A truck radiator's coolant falls through 68 flat passages from one tank to another, while air crosses outside them; this part is one passage. Each end passes through a slot of 2.1 × 56.1 mm with 0.9 corners in an aluminium header. In the middle of one long edge, the slot has a tooth 0.6 wide and 0.5 high. From the passage's mid-length, the slots' collars end at ±440.8, with at least 20 of open tank beyond. Bare aluminium fins press on both flats over 54 of their width, with crests 1.8 wide every 3.6. It carries half-glycol coolant at up to 7 L/min, 110 °C and 2 bar. The maker needs 1,360,000 a year.

At this number the tube must come off a coil without separate welding, so I roll form it from 0.4 aluminium 3003 strip, clad on the outside. It is 2 × 56, which leaves 0.05 a side in the slot for brazing. Both edges of the strip turn inward and meet as a web in the middle. Their clad faces touch there, so the furnace that joins tube to header and fins also closes the seam.

The web ties the flat walls together. At 2 bar it carries 0.2 × 28 / 0.8 = 7 MPa. The rounded lips leave a groove outside, which the slot's tooth partly fills. The noses have a radius of 0.85 to suit the slot's corners.

The two channels pass 65 mm², so 7 L/min runs at 1.8 m/s. A length of 886 lets each end stand about 2 above its collar.

The model, in FreeCAD:

```python
"""Tube. Flat tube of clad strip; both edges turn in to a middle web, which is brazed and ties the walls against the pressure."""

import math

import FreeCAD as App
import Part
from FreeCAD import Vector

TUBE_THICK = 2
TUBE_WALL, TUBE_NOSE, LIP_R = 0.4, 0.85, 0.4
CORE_HEIGHT = 866  # between the headers' rims
CORE_DEPTH = 56
TUBE_LENGTH = CORE_HEIGHT + 20  # the ends stand 2 above the headers' collars

bottom = -TUBE_LENGTH / 2

tube = Part.makeBox(
    TUBE_THICK, CORE_DEPTH, TUBE_LENGTH, Vector(-TUBE_THICK / 2, -CORE_DEPTH / 2, bottom)
)
tube = tube.makeFillet(TUBE_NOSE, [e for e in tube.Edges if e.Length > CORE_DEPTH + 1])

# the groove where the two lips turn in and meet
lip = LIP_R + TUBE_WALL
side = TUBE_THICK / 2
mid_x = side - lip + lip * math.sin(math.radians(45))
mid_y = lip - lip * math.cos(math.radians(45))
upper = Vector(side, lip, bottom)
meet = Vector(side - lip, 0, bottom)
lower = Vector(side, -lip, bottom)
outline = Part.Wire(
    [
        Part.Arc(upper, Vector(mid_x, mid_y, bottom), meet).toShape(),
        Part.Arc(meet, Vector(mid_x, -mid_y, bottom), lower).toShape(),
        Part.LineSegment(lower, upper).toShape(),
    ]
)
groove = Part.Face(outline).extrude(Vector(0, 0, TUBE_LENGTH))

# one channel on each side of the web
channel_width = TUBE_THICK - 2 * TUBE_WALL
channel = Part.makeBox(
    channel_width,
    CORE_DEPTH / 2 - 2 * TUBE_WALL,
    TUBE_LENGTH,
    Vector(-channel_width / 2, TUBE_WALL, bottom),
)
uprights = [e for e in channel.Edges if e.Length > CORE_DEPTH]
lip_edges = [e for e in uprights if e.CenterOfMass.x > 0 and e.CenterOfMass.y < CORE_DEPTH / 4]
channel = channel.makeFillet(LIP_R, lip_edges)
uprights = [e for e in channel.Edges if e.Length > CORE_DEPTH]
nose_edges = [e for e in uprights if e.CenterOfMass.y > CORE_DEPTH / 4]
channel = channel.makeFillet(TUBE_NOSE - TUBE_WALL, nose_edges)

result = tube.cut(groove).cut(channel).cut(channel.mirror(Vector(0, 0, 0), Vector(0, 1, 0)))
Part.show(result)
```
